A hydraulic cylinder pulls on a robot's arm to balance its weight. This part closes the cylinder's rear end and hangs it on a pivot.

Distances are along the cylinder from the pivot's axis:
- The tube starts at 58 mm: 80 mm outside, bored 63 mm up to 74 mm, its end bevelled for a weld all round.
- The piston comes as near as 74 mm.
- Pivot: a roller bearing, 35 x 62 x 36 mm, square to the cylinder. Two circlips on its outer ring grip whatever holds it, 26 mm apart.
- The bearing is greased from outside, through its outer ring.
- The room behind the piston holds air and must breathe through an M10 x 1 filter.
- Pull: 37 kN in service, 52 kN if the safety disc bursts.
- 600 a year.

The part is round where it meets the tube and flat where it holds the bearing. So I turn it from S355, which welds to the tube, and mill two cheeks 26 mm apart for the circlips.

A 62.9 mm spigot centres it in the tube and ends at 72 mm, 2 mm short of the piston. The 89 mm body stays round from 48 to 58 mm, as a shoulder behind the weld. The bearing's 62 mm bore is finished after welding, so distortion cannot tilt the pivot.

Beside that bore about 12.9 mm is left on each side: 2 x 12.9 x 26 = 670 mm². At 52 kN that is 78 MPa. The rear corners, which carry little, are chamfered by 22 mm.

An 8 mm hole from the spigot's face meets a 5 mm cross hole at 40 mm, which leads to the filter's thread. An M6 thread at the rear takes a grease nipple, with a 3 mm way into the bore.

CAD program (build123d, mm):

```python
"""Balancer cap."""

from typing import NamedTuple
from build123d import *

def up(z, x=0, y=0):
    return Plane((x, y, z), (1, 0, 0), (0, 0, 1))


def down(z, x=0, y=0):
    return Plane((x, y, z), (1, 0, 0), (0, 0, -1))


def left(y, x=0, z=0):
    return Plane((x, y, z), (1, 0, 0), (0, 1, 0))


def rear(x, y=0, z=0):
    return Plane((x, y, z), (0, -1, 0), (-1, 0, 0))


COARSE = {3: 0.5, 4: 0.7, 5: 0.8, 6: 1, 8: 1.25, 10: 1.5, 12: 1.75, 16: 2, 24: 3}


class Holes(NamedTuple):
    """Like holes in one face. kind: drill, tap, ream or face (flat-bottomed); sink: a counterbore's diameter and depth; fine: a fine thread's pitch."""
    plane: Plane
    spots: tuple
    d: float
    depth: float
    kind: str = "drill"
    through: bool = False
    sink: tuple = ()
    fine: float = 0

    @property
    def pitch(self):
        return self.fine or COARSE[self.d]

    @property
    def pilot(self):
        """Diameter and depth of the drilled hole."""
        if self.kind == "tap":
            return round(self.d - self.pitch + 0.001, 1), self.depth + (0 if self.through else 2.5 * self.pitch)
        if self.kind == "ream":
            return self.d - (0.2 if self.d <= 13 else 0.5), self.depth
        return self.d, self.depth


class Seat(NamedTuple):
    """A stepped bore: (diameter, depth) from its face, and the lead-in at its mouth."""
    plane: Plane
    steps: tuple
    lead: float = 1


class Turned(NamedTuple):
    """A round piece along z from start: (diameter, up to z) outside and inside. ends: the two outer end chamfers; threads: (diameter, pitch); leads: (diameter, at the mouth, length) of the cones at a step's +z end that lead a seal in."""
    start: float
    outside: tuple
    inside: tuple = ()
    ends: tuple = (1, 1)
    threads: tuple = ()
    leads: tuple = ()


ONE = ((0, 0),)
EDGE = 0.5  # chamfer on turned shoulders and on the rims of plates
TAIL_BEARING = (35, 62, 36)
CAP_W = 26
BALANCER_CAP = Turned(-45, ((89, 58), (62.9, 72)), ends=(22, 1))  # welded all round into the tube's bevel
CAP_FLAT_END = 48
CAP_R, VENT_Z = BALANCER_CAP.outside[0][0] / 2, 40
BREATHER_FACE = rear(-CAP_R, 0, VENT_Z)  # vents the room behind the piston
CAP_VENT = [Holes(BREATHER_FACE, ONE, 10, 10, "tap", fine=1), Holes(BREATHER_FACE, ONE, 5, CAP_R + 2), Holes(up(BALANCER_CAP.outside[-1][1]), ONE, 8, BALANCER_CAP.outside[-1][1] - VENT_Z)]
CAP_BORE = Seat(left(CAP_W / 2), ((TAIL_BEARING[1], CAP_W),), 0.5)
CAP_NIPPLE = Holes(down(BALANCER_CAP.start), ONE, 6, 8, "tap")
CAP_GREASE_WAY = Holes(CAP_NIPPLE.plane, ONE, 3, 15, through=True)


def block(x0, x1, y0, y1, z0, z1):
    return Solid.make_box(x1 - x0, y1 - y0, z1 - z0, Plane((x0, y0, z0)))


def spun(profile):
    """A closed (r, z) profile revolved about z."""
    return Solid.revolve(Face(Wire.make_polygon([(r, 0, z) for r, z in profile])), 360, Axis.Z)


def cut(*solids):
    add(list(solids), mode=Mode.SUBTRACT)


def drill(*patterns):
    """Cuts hole patterns into the part in hand, with drill points, counterbores and chamfered mouths."""
    for h in patterns:
        (pilot, deep), r = h.pilot, h.d / 2
        if h.sink:
            profile = [(0, 0), (h.sink[0] / 2, 0), (h.sink[0] / 2, -h.sink[1]), (r, -h.sink[1])]
        else:
            profile = [(0, 0), (r, 0)] if h.kind in ("drill", "face") else [(0, 0), (r + 0.3, 0), (r, -0.3)]
        profile.append((r, -h.depth))
        if deep > h.depth:
            profile += [(pilot / 2, -h.depth), (pilot / 2, -deep)]
        tool = spun([*profile, (0, -deep - (0 if h.through or h.kind == "face" else 0.3 * pilot))])
        cut(*(h.plane.location * Pos(*spot) * tool for spot in h.spots))


def bored(seat):
    profile, z = [(0, 0)], 0
    for d, depth in seat.steps:
        profile += [(d / 2 + seat.lead, 0), (d / 2, -seat.lead)] if seat.lead and not z else [(d / 2, z)]
        profile.append((d / 2, z := -depth))
    return seat.plane.location * spun([*profile, (0, z)])


def is_groove(steps, k, sign):
    return 0 < k < len(steps) - 1 and steps[k][1] - steps[k - 1][1] <= 8 and all(sign * steps[k][0] < sign * steps[j][0] for j in (k - 1, k + 1))


def contour(start, steps, sign, ends, leads=()):
    """(r, z) along the outside (sign 1) or the bore (-1), with a chamfer or a seal's lead-in on every free corner."""
    points = [(steps[0][0] / 2 - sign * ends[0], start), (steps[0][0] / 2, start + ends[0])]
    cones = {d: [(d / 2, z - length), (mouth / 2, z)] for d, mouth, length in leads for size, z in steps if size == d}
    for k, ((a, z), (b, _)) in enumerate(zip(steps, steps[1:])):
        if a in cones:
            points += dict.fromkeys([*cones[a], (b / 2, z)])
        elif is_groove(steps, k, sign) or is_groove(steps, k + 1, sign):
            points += [(a / 2, z), (b / 2, z)]
        elif sign * b > sign * a:
            points += [(a / 2, z), (b / 2 - sign * EDGE, z), (b / 2, z + EDGE)]
        else:
            points += [(a / 2, z - EDGE), (a / 2 - sign * EDGE, z), (b / 2, z)]
    d, z = steps[-1]
    return points + cones.get(d, [(d / 2, z - ends[1]), (d / 2 - sign * ends[1], z)])


def turned(t):
    inside = contour(t.start, t.inside, -1, (EDGE, EDGE), t.leads) if t.inside else [(0, t.start), (0, t.outside[-1][1])]
    with BuildPart() as part:
        with BuildSketch(Plane.XZ):
            Polygon(*contour(t.start, t.outside, 1, t.ends, t.leads), *inside[::-1], align=None)
        revolve(axis=Axis.Z)
    return part.part


with BuildPart() as cap:
    add(turned(BALANCER_CAP))
    cut(block(-50, 50, CAP_W / 2, 50, -50, CAP_FLAT_END), block(-50, 50, -50, -CAP_W / 2, -50, CAP_FLAT_END))
    cut(bored(CAP_BORE))
    drill(*CAP_VENT, CAP_NIPPLE, CAP_GREASE_WAY)

result = cap.part
```
